- Closes the outer face of a wheel and stops the rubber track from walking off sideways.
- Datum: the wheel's outer face, on its axis.
- Wheel: 150 mm across its toothed rim, tooth gaps 5.3 mm deep. Inside is a recess 134.5 mm across and 11.2 mm deep; six spokes, the nearest 30° from each barb, fill its lowest 6 mm.
- Two opposite barbs in the recess wall, 6 mm wide, stand 1.3 mm inward between 4.6 and 8.4 mm below the face.
- A screw head on the axis stands 2.2 mm above the face.
- The track's teeth end 0.8 mm below the face. In a skid on a dry deck they push outward with about 20 N per wheel.
- Room outward: 9 mm, as the robot may be 390 mm wide.
- The owner removes it to change a track.
- Sun, pool water, knocks against walls. 240,000 a year.

The cover is the outermost face, so it is ASA for sun and knocks, moulded in a polished cavity.

At 148.6 mm across, it overlaps most of the tooth gaps and forms the fence for the track. A shallow cone lifts the flat middle to 9 mm, which takes all the room outward. With a 2.3 mm wall there, the inside clears the screw head by 4.5 mm, and the raised form is stiffer than a flat disc.

Two tabs, 14 mm wide, reach 10.5 mm into the wheel. Their windows snap over the barbs, so no screws are needed and the cover can be prised off. Two small slides in the mould form the windows. Four separate lugs centre the cover, which leaves the tabs free to flex. The snap's hold against the 20 N push is still to be tested.

The model, in CadQuery:

```python
"""Wheel cover."""

import cadquery as cq

DRAFT = 0.6                          # least draft, on ribs, bosses and bores
WHEEL_W = 32.6
RIM_INSIDE = 67.5
COVER_R = 74.3
COVER_FLAT_R = 57.5
COVER_H = 9
BARB_Z, TAB_W, TAB_R = 24.5, 14, RIM_INSIDE - 1.7   # the cover's snaps, on the wheel


def pads(radius, start, w, h, depth):
    """Two opposite drafted pads, w by h, reaching down from inside the cover's wall."""
    return (
        cq.Workplane(cq.Plane(origin=(0, 0, 5), xDir=(1, 0, 0), normal=(0, 0, -1)))
        .polarArray(radius, start, 360, 2)
        .rect(w, h)
        .extrude(depth, taper=DRAFT)
    )


catch = BARB_Z - WHEEL_W
cover = (
    cq.Workplane("XZ")
    .polyline([
        (0, COVER_H),
        (0, COVER_H - 2.3),
        (COVER_FLAT_R - 0.3, COVER_H - 2.3),
        (COVER_R - 2.4, 2.2),
        (COVER_R - 2.3, 0),
        (COVER_R, 0),
        (COVER_R - 0.1, 3.9),
        (COVER_FLAT_R, COVER_H),
    ])
    .close()
    .revolve(360, (0, 0, 0), (0, 1, 0))
)

# snap tabs
cover = cover.union(pads(TAB_R, 0, 2, TAB_W, 7.4 - catch))
windows = (
    cq.Workplane("YZ", origin=(0, 0, catch + 1.75))
    .rect(7, 4)
    .extrude(TAB_R + 3, both=True)
)
cover = cover.cut(windows)

# centring lugs
for start in (60, 120):
    cover = cover.union(pads(TAB_R + 0.2, start, 1.8, 10, 9))

result = cover
```
